The sliding arm of a robot needs a rear end that stops it at full reach. Heights are from the arm's middle.

- The arm is an aluminium profile, 120 mm wide and 160 mm high, with M10 threads in its end at ±46 mm sideways and ±58 mm in height.
- A rubber-like buffer, 25 mm across, stands on the carriage in the arm's middle, 96 mm below the datum. It meets this part when 67 kg arrives at 1.4 m/s, and squeezes by 27 mm.
- A sheet cover over the arm, 143 mm wide, is open at the rear beside the profile. Its sloping end comes down to 77 mm height. Close the side gaps, but stay under that edge.
- One per robot, 120 a year.

The arm brings 66 J to the buffer, which over 27 mm means 2.4 kN on average. That force lies below the profile, 38 mm under the lower bolts, so the plate has to reach down past the arm and resist bending at the bolt row. There it is 122 mm wide between the holes; at 12 mm thick the stress is about 31 MPa, which leaves a wide margin for the peak.

The outline follows its neighbours. It ends 105 mm below the middle to face the buffer, and 76 mm above it, 1 mm under the cover's edge. A width of 144 mm hides the gaps between cover and profile.

It is a flat S235 plate, laser-cut with four 11 mm holes and powder coated. As it comes off with four screws, the arm can still be drawn out of its guides forwards.

CAD program (build123d, mm):

```python
"""Rear plate."""

from build123d import *

Y = Vector(0, 1, 0)
BOTH = (1, -1)
CLEAR = {3: 3.4, 4: 4.5, 5: 5.5, 6: 6.6, 8: 9, 10: 11, 12: 13.5, 16: 17.5}
LEAD_IN = 0.5
PORTS = [(a * 46, b * 58) for a in BOTH for b in BOTH]
REAR_W, REAR_T, REAR_V = 144, 12, (-105, 76)


def spots(points, out):
    """A place on each point, with its z along out."""
    return [Plane(p, z_dir=out).location for p in points]


def on_y(y, pairs):
    return [(x, y, z) for x, z in pairs]


def pair(middle, span):
    return (middle - span / 2, middle + span / 2)


def boss(points, out, d, length, mode=Mode.ADD):
    with Locations(*spots(points, out)):
        Cylinder(d / 2, length, align=(Align.CENTER, Align.CENTER, Align.MIN), mode=mode)


def holes(points, out, d, depth, lead_in=False):
    """Holes into the face that looks along out."""
    boss(points, -out, d, depth, Mode.SUBTRACT)
    if lead_in:
        with Locations(*spots(points, -out)):
            Cone(d / 2 + LEAD_IN, d / 2, LEAD_IN, align=(Align.CENTER, Align.CENTER, Align.MIN), mode=Mode.SUBTRACT)


def outline(corners, radius=0):
    """A closed outline; a third figure on a corner is its own radius."""
    with BuildSketch() as sketch:
        Polygon(*[c[:2] for c in corners], align=None)
        for c in corners:
            if r := c[2] if len(c) > 2 else radius:
                fillet(sketch.vertices().sort_by_distance((*c[:2], 0))[0], r)
    return sketch.sketch


def oblong(u, v, radius=0):
    return outline([(u[0], v[0]), (u[1], v[0]), (u[1], v[1]), (u[0], v[1])], radius)


def plate(plane, sketch, thickness, mode=Mode.ADD):
    extrude(plane * sketch, thickness, dir=plane.z_dir, mode=mode)


with BuildPart() as part:
    plate(Plane.XZ, oblong(pair(0, REAR_W), REAR_V, 3), REAR_T)
    holes(on_y(0, PORTS), Y, CLEAR[10], REAR_T)

result = part.part
```
